The lifting crank of a 1,000 kg pallet truck swings 44 degrees about a fixed cross shaft, one per truck and 200 a year. Measured from the truck's centre line, the crank's two plain bushes, 25 mm in bore, lie from 207 to 227 mm on each side; the shaft is held in 25 mm holes in two plates, 15 mm thick, with inner faces at 229 and an M8 set screw from below in each that clamps the shaft, and beyond them the carriage's side walls have 27 mm clearance holes and outer faces at 330. With the load just off the floor the crank pushes on the shaft with 40 kN in all, and it must be possible to fit and draw the shaft from the side in a dry, dusty warehouse.

Each bush passes 20 kN to a plate whose middle is 19.5 mm away: 390 N m. On a 24.95 mm shaft that is about 255 MPa, more than mild steel's yield strength, so the shaft is cut from hardened shafting. The hard ground surface also suits the bushes, which press on it with 20,000/(25 x 20) = 40 MPa.

The diameter is 0.05 mm under 25, so that it slides through two plates and two bushes in line. Shafting of 25 mm is sold to h6, at most 0.013 mm under, so it is ground down to this size.

The shaft could end just outside the plates, but there a fitter could reach it only with a drift. At 660 mm it ends flush with the side walls' outer faces, where it can be pushed in and driven out. Chamfers of 1 mm lead it into the bushes. It has no steps or grooves to weaken it: the plates' set screws hold it by friction, and are loosened before it is drawn.

The model, in CadQuery:

```python
"""Long shaft."""

import cadquery as cq

SHAFT_D = 25
PIN_PLAY = 0.05
CARRIAGE_HALF = 330


result = (
    cq.Workplane("XY")
    .circle((SHAFT_D - PIN_PLAY) / 2)
    .extrude(CARRIAGE_HALF, both=True)
    .faces("<Z or >Z")
    .edges()
    .chamfer(1)
)
```
